Design the cover that closes the base of a desktop robot arm, hides its circuit board and holds its cables; 200 are needed a year, for indoor use. Measure from the foot plate's top face and the arm's vertical axis: the foot has holes for M3 screws from below at radius 66.5 mm, at 15°, 165°, 225° and 315° (0° is right, 90° rear), and a fixed bearing ring, 140 mm across, stands from 55 to 65 mm up and must not be touched. The board ends 62.5 mm behind the axis; there a supply plug needs 18 x 10.5 mm centred 10 mm left and 10.8 mm up, a USB plug 13 x 7.5 mm at 11 mm right and 8.3 mm up, and a switch snaps into a 28 x 22 mm cutout in a 2 mm panel, 33 mm up. Six cables rise 20.5 mm behind the axis, at 0, 18.5, ±34.5 and ±47.5 mm, from plugs up to 28 mm high, and need strain relief. Stay within 165 mm diameter and 80 mm height.

The cover carries no arm load, only cable pull, so a 2 mm wall in ASA is enough, and filament printing needs no mould. The bore is 141 mm, which leaves 0.5 mm round the bearing ring. The wall is 145 mm across and 70.5 mm high, with two low tabs on the rim, front and rear.

At the rear a flat panel, 2 mm thick, is set into the round wall with its inner face 63 mm from the axis, 0.5 mm behind the board. That gives the switch a flat seat and sets the openings back from the drum's outline.

A 4 x 6 mm bar crosses the drum 32 to 38 mm up, just above the plugs and just behind the cables, so each cable can be tied where it rises. Four 9 mm bosses at the foot's holes take M3 heat-set inserts.

It prints upright; only the bar and the panel's recess need supports.

CAD program (build123d, mm):

```python
"""Drum. A cover, screwed to the foot. It stands clear of the bearing and carries none of the arm.
z = 0 is the foot plate's underside; its top face, from which the brief measures, is at z = 6."""

from math import cos, radians, sin
from build123d import *

INSERT_L = 4
FOOT_T = 6
DRUM_D, DRUM_WALL, DRUM_TOP = 145, 2, 76.5
DRUM_BOSS_R, DRUM_BOSS_D, DRUM_BOSS_H, DRUM_BOSS_ANGLES = 66.5, 9, 9, (15, 165, 225, 315)
RIM_TAB_W, RIM_TAB_RAMP, RIM_TAB_H = 16, 4, 1.8
TIE_BAR_Y = (23, 27)
TIE_BAR_Z = (38, 44)
PANEL_Y, PANEL_W, PANEL_T, PANEL_FROM, PANEL_TO = 65, 46, 2, 8.4, 56
BOARD_T, BOARD_LIFT = 1.6, 5
INLET_X, USB_X, SWITCH_Z, SWITCH_CUTOUT = -10, 11, 39, (28, 22)  # XT60, USB-C, KCD4 rocker
LEAD_IN = 0.4
BOARD_Z = FOOT_T + BOARD_LIFT
X, Y, Z = Vector(1, 0, 0), Vector(0, 1, 0), Vector(0, 0, 1)
ON_FLOOR = (Align.CENTER, Align.CENTER, Align.MIN)
CUT = Mode.SUBTRACT


def circle_of(r, count, start=0, span=360):
    return [(r * cos(radians(start + span * k / count)), r * sin(radians(start + span * k / count))) for k in range(count)]


def both_halves(half):
    """An outline that is symmetric about its second axis."""
    return [*half, *[(-p[0], *p[1:]) for p in reversed(half) if p[0]]]


def at_z(points, z):
    return [(x, y, z) for x, y in points]


def outline(corners):
    """A face through corners (u, v) or (u, v, radius)."""
    points = [c[:2] for c in corners]
    turning = sum(a[0] * b[1] - a[1] * b[0] for a, b in zip(points, points[1:] + points[:1]))
    with BuildSketch() as s:
        Polygon(*(points if turning > 0 else points[::-1]), align=None)
        for u, v, r in (c for c in corners if len(c) > 2):
            fillet(s.vertices().sort_by_distance((u, v, 0))[0], r)
    return s.sketch


def rectangle(u0, u1, v0, v1, r=None):
    return outline([(u, v, r) if r else (u, v) for u, v in ((u0, v0), (u1, v0), (u1, v1), (u0, v1))])


def pad(sketch, axis, a, b, mode=Mode.ADD):
    """Extrudes a sketch from a to b along X (drawn in y, z), Y (in x, z) or Z (in x, y)."""
    plane = Plane.YZ if axis is X else Plane.XZ if axis is Y else Plane.XY
    extrude(Pos(axis * min(a, b)) * (plane * sketch), amount=abs(b - a), dir=axis, mode=mode)


def disc(d, z0, z1, mode=Mode.ADD, at=((0, 0),)):
    with Locations(*at_z(at, min(z0, z1))):
        Cylinder(d / 2, abs(z1 - z0), align=ON_FLOOR, mode=mode)


def holes(points, along, d, depth, point=False):
    with Locations(*[Plane(p, z_dir=along) for p in points]):
        Cylinder(d / 2, depth, align=ON_FLOOR, mode=CUT)
        if point:
            with Locations((0, 0, depth)):
                Cone(d / 2, 0, 0.3 * d, align=ON_FLOOR, mode=CUT)


def turned(profile, mode=Mode.ADD):
    """Revolves corners (radius, z) about Z."""
    revolve(Plane.XZ * outline(profile), Axis.Z, mode=mode)


DRUM_SCREWS = [circle_of(DRUM_BOSS_R, 1, angle)[0] for angle in DRUM_BOSS_ANGLES]


def panel_windows():
    """For the supply's plug, the USB plug and the stop switch."""
    board_top = BOARD_Z + BOARD_T
    with BuildSketch() as s:
        with Locations((INLET_X, board_top + 4.2)):
            RectangleRounded(18, 10.5, 1)
        with Locations((USB_X, board_top + 1.7)):
            RectangleRounded(13, 7.5, 2.5)
        with Locations((0, SWITCH_Z)):
            Rectangle(*SWITCH_CUTOUT)
    return s.sketch


outside, inside, tab_top = DRUM_D / 2, DRUM_D / 2 - DRUM_WALL, DRUM_TOP + RIM_TAB_H
with BuildPart() as p:
    turned([(inside, FOOT_T), (outside, FOOT_T), (outside, DRUM_TOP), (inside + LEAD_IN, DRUM_TOP), (inside, DRUM_TOP - LEAD_IN)])
    # tabs on the rim, front and rear
    with BuildPart():
        pad(outline(both_halves([(RIM_TAB_W / 2 + RIM_TAB_RAMP, DRUM_TOP), (RIM_TAB_W / 2, tab_top)])), Y, -DRUM_D, DRUM_D)
        turned([(inside + LEAD_IN, DRUM_TOP), (outside, DRUM_TOP), (outside, tab_top), (inside + LEAD_IN, tab_top)], Mode.INTERSECT)
    # the rear panel, four bosses, and the bar that the leads are tied to
    with BuildPart():
        pad(rectangle(-PANEL_W / 2 - PANEL_T, PANEL_W / 2 + PANEL_T, PANEL_Y - PANEL_T, DRUM_D), Z, FOOT_T, PANEL_TO + PANEL_T)
        disc(DRUM_BOSS_D, FOOT_T, FOOT_T + DRUM_BOSS_H, at=DRUM_SCREWS)
        pad(rectangle(*TIE_BAR_Y, *TIE_BAR_Z, 1), X, -outside, outside)
        disc(DRUM_D - DRUM_WALL, 0, DRUM_TOP, Mode.INTERSECT)
    pad(rectangle(-PANEL_W / 2, PANEL_W / 2, PANEL_FROM, PANEL_TO, 2), Y, PANEL_Y, DRUM_D, CUT)
    pad(panel_windows(), Y, PANEL_Y - PANEL_T, PANEL_Y, CUT)
    holes(at_z(DRUM_SCREWS, FOOT_T), Z, 4, INSERT_L + 1.8)

result = p.part
```
